- Outer sleeve of a push-in connection for 4 mm air tube. It closes a toothed collet on the tube when the tube is pulled, and lets go when the collet is pushed in.
- Datum: the elbow's end shoulder, 10.3 mm across. From it rises a nipple with M8 x 0.5 thread, ending at 7.2 mm.
- Bought collet, pulled out: its 6.6 mm head begins at 7.9 mm and tapers at 26.6 degrees to the axis, from 9.7 to 10.6 mm, down to a 5.7 mm sleeve. A 10 mm flange stands at 15.2 mm.
- The collet snaps in from the open end and needs 0.7 mm of travel.
- Air at 10 bar pushes the tube out with 13 N; people also tug at it.
- Handled often, oily air. 2,000 a year.

Everything here is round, so the socket is turned and tapped from C360 brass bar and nickel plated against handling.

It matches the elbow's 10.3 mm outside, which leaves 1.15 mm of wall over the M8 x 0.5 thread. The thread runs to 8 mm, past the nipple's end, so the socket seats on the shoulder and not on the nipple.

Behind the thread is a 7.5 mm room for the collet's head. A cone then narrows it to 5.9 mm between 8.8 and 10.4 mm, at the collet's own angle. A pull on the tube draws the head into this cone and presses the teeth inward.

The 5.9 mm mouth guides the 5.7 mm sleeve and is smaller than the 6.6 mm head, so the collet snaps through it and stays in. The socket ends at 14.5 mm, 0.7 mm short of the flange: that gap is the release travel.

The model, in FreeCAD:

```python
"""Socket, lying along X. The elbow's end shoulder, the datum, is at x = 14.5."""

import FreeCAD as App
import Part
from FreeCAD import Vector

EDGE = 0.2
LEAD_IN = 0.3
M8_SOCKET = (8, 0.5)
SOCKET_D = 10.3
SOCKET_START = 14.5
SOCKET_END = 29
NIPPLE_D = M8_SOCKET[0]
NIPPLE_END = 21.7
SOCKET_THREAD_END = NIPPLE_END + 0.8
COLLET_ROOM_D, MOUTH_D, WEDGE_FROM, WEDGE_TO = 7.5, 5.9, 23.3, 24.9  # the cone lies deep, over the teeth at the tips of the collet's long fingers
SOCKET_OUTLINE = [(SOCKET_D - 2 * LEAD_IN, SOCKET_START), (SOCKET_D, SOCKET_START + LEAD_IN), (SOCKET_D, SOCKET_END - LEAD_IN), (SOCKET_D - 2 * LEAD_IN, SOCKET_END)]
WEDGE = [(COLLET_ROOM_D, WEDGE_FROM), (MOUTH_D, WEDGE_TO)]
SOCKET_BORE = [(NIPPLE_D + 2 * EDGE, SOCKET_START), (NIPPLE_D, SOCKET_START + EDGE), (NIPPLE_D, SOCKET_THREAD_END), (COLLET_ROOM_D, SOCKET_THREAD_END),
               *WEDGE, (MOUTH_D, SOCKET_END)]


def half_section(outside, inside):
    """Half the section of a piece turned about X."""
    points = [Vector(x, d / 2, 0) for d, x in [*outside, *inside[::-1]]]
    return Part.Face(Part.makePolygon(points + points[:1]))


socket = half_section(SOCKET_OUTLINE, SOCKET_BORE).revolve(Vector(0, 0, 0), Vector(1, 0, 0), 360)

result = socket
Part.show(result)
```
